This housing holds the bearing and worm drive of a water cannon's swivel; one design serves pan and tilt. Datum: swivel axis, worm wheel's mid-plane.

- Bearing 100 x 10 mm, from z -22 to -12. It takes 4.5 kN upward from water and up to 6.3 kN sideways.
- Wheel 105 mm. Cap: face at z 36, pilot 106 mm, M6 on 118 mm at 60, 95, 120, 155, 240, 275, 300 and 335°.
- A 132 mm flange turns below z -31; a 6 mm stop pin stands at y 70.
- Worm along x at y 62, thrust 1,040 N; bearings 32 x 10 from |x| 40 to 50.
- Motor mount at x -60: pilot 24, M5 on 40 (z) x 44. End cap at x 60: M4 on 44 mm, at 45°.
- Rear, y 90: M6 at x ±21, z -21; x ±40, z -21 and 24; grease at centre.
- Front, y -69: M5 at z -17 and 3.
- Wet. 200 a year.

Two bores must cross at exactly 62 mm, and five sides carry threads. At 200 a year I mill it from a 6061 block, which needs no pattern and gives sound metal round the seats.

The plan is a 132 mm round joined to a 120 x 56 mm block for the worm, with a flat pad in front. It is 66 mm high, which leaves 1 mm over the turning flange. The bearing sits in 99.96 mm on a lip 8 mm thick. The bearing's outer ring touches that lip only from 95.7 to 99.4 mm, so the water's 4.5 kN presses it with 7.9 MPa, which 6061 carries easily. The 0.04 mm of press is gone some 35 °C above room temperature, a limit I accept.

The worm's bore is 32.02 mm from the open end, so the inner bearing slides down it to a seat of 31.98. That bore is cut first, while the metal round it is whole, because it breaks into the 106 mm wheel chamber. The cap's threads are 15 mm deep; the one at 95° ends only about 1.3 mm above the worm's bore.

CAD program (CadQuery, mm):

```python
"""Swivel housing."""

from math import acos, atan, cos, degrees, hypot, radians, sin
import cadquery as cq

TIGHT = 0.04  # a bearing in aluminium
FLANGE_D = 132
FLANGE_PCD = 118
FLANGE_HOLES = (60, 120, 240, 300)
LOOP_LEAN = 35
HOUSING_Z = (-30, 36)
CHAMBER_D, SEAT_D, WORM_SEAT_D, WHEEL_HALF, RACE_W = 106, 100 - TIGHT, 31.98, 12, 10
WORM_BORE_D = 32.02  # the inner bearing slides down it to its seat
MODULE = 2
TEETH = 50
WORM_D = 24
WORM_Y = (MODULE * TEETH + WORM_D) / 2
BLOCK_X = 60
BLOCK_W = 56
WORM_SHOULDER = 40
BLOCK_Y, BLOCK_CORNER = WORM_Y + BLOCK_W / 2, 4
CAP_HOLES = [(a + 180 + lean) % 360 for lean in (0, LOOP_LEAN) for a in FLANGE_HOLES]  # four for the pipe on the pan swivel, four for the pipe on the tilt swivel
MOTOR_BLOCK_SCREWS = (40, 44)
END_CAP_PCD = 44
SENSOR_SCREW = (21, -21)
BOX_SCREWS = [(s * 40, z) for s in (-1, 1) for z in (24, -21)]
SWITCH_PAD, SWITCH_SCREW_Z = (24, 69), (-17, 3)  # the flat on the housing's front: width, distance from the axis


def polar(r, angle):
    return r * cos(radians(angle)), r * sin(radians(angle))


def revolved(*corners):
    """Revolved about Z: corners (r, z)."""
    return cq.Workplane("XZ").polyline(corners).close().revolve(360, (0, 0, 0), (0, 1, 0))


def bore(d, depth, places):
    """Drilled holes with their points, below the given places, to subtract."""
    drill = revolved((0, 0), (d / 2, 0), (d / 2, -depth), (0, -depth - 0.3 * d)).val()
    return places.eachpoint(lambda place: drill.moved(place), True)


def tapped(d, depth, places):
    """Blind tapped holes: thread at its major diameter, then the tap drill's run-out."""
    core = d - PITCH[d]
    deep = depth + 2.5 * PITCH[d]
    drill = revolved((0, 0), (d / 2, 0), (d / 2, -depth), (core / 2, -depth), (core / 2, -deep), (0, -deep - 0.3 * core)).val()
    return places.eachpoint(lambda place: drill.moved(place), True)


PITCH = {3: 0.5, 4: 0.7, 5: 0.8, 6: 1, 8: 1.2, 10: 1.5, 12: 1.8, 16: 2}  # diameter less the tap drill
BLOCK_FACE = cq.Plane((0, BLOCK_Y, 0), (-1, 0, 0), (0, 1, 0))
WORM_SEAT = WORM_SHOULDER + 10
PILOT_D, LIP_D = 24, 93
STOP_PIN = (6, 22)  # diameter, length; half of it stands out below the housing

low, top = HOUSING_Z


def swivel_body():
    half, out = SWITCH_PAD[0] / 2, SWITCH_PAD[1]
    tangent = degrees(atan(half / out) + acos(FLANGE_D / 2 / hypot(half, out)))
    block_start = WORM_Y - BLOCK_W / 2 - 10
    block = (
        cq.Workplane("XY", origin=(0, block_start, low))
        .box(2 * BLOCK_X, BLOCK_Y - block_start, top - low, centered=(True, False, False))
        .edges("|Z and >Y")
        .fillet(BLOCK_CORNER)
    )
    return (
        cq.Workplane("XY", origin=(0, 0, low))
        .moveTo(-half, -out)
        .lineTo(half, -out)
        .lineTo(*polar(FLANGE_D / 2, tangent - 90))
        .threePointArc((0, FLANGE_D / 2), polar(FLANGE_D / 2, 270 - tangent))
        .close()
        .extrude(top - low)
        .union(block)
        .edges("|Z")
        .filter(lambda e: abs(abs(e.Center().x) - BLOCK_X) < 0.01 and abs(hypot(e.Center().x, e.Center().y) - FLANGE_D / 2) < 0.01)
        .fillet(12)
    )


chamber = revolved(
    (0, low), (LIP_D / 2, low), (LIP_D / 2, -WHEEL_HALF - RACE_W), (SEAT_D / 2, -WHEEL_HALF - RACE_W),
    (SEAT_D / 2, -WHEEL_HALF - 0.5), (SEAT_D / 2 + 0.5, -WHEEL_HALF), (CHAMBER_D / 2, -WHEEL_HALF),
    (CHAMBER_D / 2, top - 0.5), (CHAMBER_D / 2 + 0.5, top), (0, top),
)
worm_room = (
    cq.Workplane("XY", origin=(0, WORM_Y, 0))
    .polyline([
        (-BLOCK_X, 0), (-BLOCK_X, PILOT_D / 2 + 0.5), (0.5 - BLOCK_X, PILOT_D / 2), (-WORM_SEAT, PILOT_D / 2),
        (-WORM_SEAT, WORM_SEAT_D / 2), (-WORM_SHOULDER, WORM_SEAT_D / 2), (-WORM_SHOULDER, WORM_BORE_D / 2),
        (BLOCK_X - 0.5, WORM_BORE_D / 2), (BLOCK_X, 16.5), (BLOCK_X, 0),
    ])
    .close()
    .revolve(360, (0, 0, 0), (1, 0, 0))
)

cap_holes = cq.Workplane("XY", origin=(0, 0, top)).pushPoints([polar(FLANGE_PCD / 2, a) for a in CAP_HOLES])
hard_stop = cq.Workplane("YX", origin=(0, FLANGE_D / 2 + 4, low)).pushPoints([(0, 0)])
motor_holes = cq.Workplane("ZY", origin=(-BLOCK_X, WORM_Y, 0)).rarray(*MOTOR_BLOCK_SCREWS, 2, 2)
end_cap_holes = cq.Workplane("YZ", origin=(BLOCK_X, WORM_Y, 0)).polarArray(END_CAP_PCD / 2, 45, 360, 4)
block_holes = cq.Workplane(BLOCK_FACE).pushPoints([(s * SENSOR_SCREW[0], SENSOR_SCREW[1]) for s in (-1, 1)] + BOX_SCREWS)
switch_holes = cq.Workplane("XZ", origin=(0, -SWITCH_PAD[1], 0)).pushPoints([(0, z) for z in SWITCH_SCREW_Z])

result = (
    swivel_body()
    .cut(chamber)
    .cut(worm_room)
    .cut(tapped(6, 15, cap_holes))
    .cut(bore(STOP_PIN[0], STOP_PIN[1] / 2, hard_stop))
    .cut(tapped(5, 11, motor_holes))
    .cut(tapped(4, 9, end_cap_holes))
    .cut(tapped(6, 14, block_holes))
    .cut(tapped(5, 11, switch_holes))
    .cut(cq.Workplane(BLOCK_FACE).circle(3).extrude(-BLOCK_W / 2))  # M6, for grease to the worm
)
```
